A combat robot's spinning weapon turns on bearings round a fixed shaft. Please design the shaft; we make one a year.

Heights are from the lower support's underside, where the shaft's lower end bears. Two 8 mm aluminium supports with 30 mm bores fill 0 to 8 and 141 to 149. Between them sits a clamped row of sleeves and two taper bearings with 30 mm bores, centred at 34.5 and 114.5. The lower bore has a 1 mm chamfer.

On top go a 4 mm washer with a 21 mm hole and an M20 × 1.5 lock nut, 24 mm high, tightened to 150 N m for about 40 kN. The shaft goes in from below and must be held against turning there; it may stand out 9 mm.

When the weapon strikes, 75 kN acts sideways at 99.

The upper support takes 75 × 95 / 141 = 50.5 kN. At the upper bearing that bends the 30 mm shaft with 50.5 kN × 30.5 mm, and over 2,650 mm³ this is 580 MPa, plus 57 from the nut's pull. 42CrMo4, hardened and tempered like a strong bolt, yields near 900.

The shaft is turned and its seat ground to 29.98 mm, so the bearings slide on. A shallow relief under the head lets the grinding wheel run out.

The head is 42 mm across and 6 mm thick, with two flats at 36 mm for a spanner. About 490 mm² of it bears on the aluminium, 80 MPa under the nut's pull.

The full diameter ends at 148, inside the upper support and 1 mm below its top face, so the nut clamps the row and not the shaft's own shoulder. The M20 × 1.5 thread runs to 178, about 1 mm past the lock nut.

CAD program (FreeCAD, mm):

```python
"""Disc shaft."""

import FreeCAD as App
import Part
from FreeCAD import Vector

EDGE = 0.5  # lead-in chamfer of turned pieces
HALF_H = 89
AXLE_FIT = 0.02
TAPER_BORE = 30
SUPPORT_LOW = -HALF_H
SHAFT_HEAD = 42
SHAFT_HEAD_T = 6
SHAFT_FLATS = 36
SHAFT_THREAD = 20
SHAFT_END = 89
SHAFT_SHOULDER, THREAD_CHAMFER = 59, 1.2  # the shoulder ends inside the upper support, clear of the nut's washer
SHAFT_RELIEF, GRIND_RELIEF = (17.6, 3), (29.4, 2)  # diameter, width


def make_disc_shaft():
    """The head bears on z = 0."""
    shoulder, end = SHAFT_SHOULDER - SUPPORT_LOW, SHAFT_END - SUPPORT_LOW
    head_r = SHAFT_HEAD / 2
    shaft_r = (TAPER_BORE - AXLE_FIT) / 2  # g6 in the cones
    thread_r = SHAFT_THREAD / 2  # M20 x 1.5
    profile = [  # radius, height
        (0, -SHAFT_HEAD_T),
        (head_r - 2 * EDGE, -SHAFT_HEAD_T),
        (head_r, -SHAFT_HEAD_T + 2 * EDGE),
        (head_r, 0),
        (GRIND_RELIEF[0] / 2, 0),
        (GRIND_RELIEF[0] / 2, GRIND_RELIEF[1]),
        (shaft_r, GRIND_RELIEF[1]),
        (shaft_r, shoulder - 2 * EDGE),
        (shaft_r - 2 * EDGE, shoulder),
        (SHAFT_RELIEF[0] / 2, shoulder),
        (SHAFT_RELIEF[0] / 2, shoulder + SHAFT_RELIEF[1]),
        (thread_r, shoulder + SHAFT_RELIEF[1]),
        (thread_r, end - THREAD_CHAMFER),
        (thread_r - THREAD_CHAMFER, end),
        (0, end),
    ]
    points = [Vector(0, r, z) for r, z in profile]
    face = Part.Face(Part.makePolygon(points + points[:1]))
    shaft = face.revolve(Vector(0, 0, 0), Vector(0, 0, 1), 360)
    # the box is wider than the head, so only the two flats cut
    flats = Part.makeBox(2 * SHAFT_HEAD, SHAFT_FLATS, 3 * end,
                         Vector(-SHAFT_HEAD, -SHAFT_FLATS / 2, -1.5 * end))
    return shaft.common(flats).removeSplitter()


result = make_disc_shaft()
Part.show(result)
```
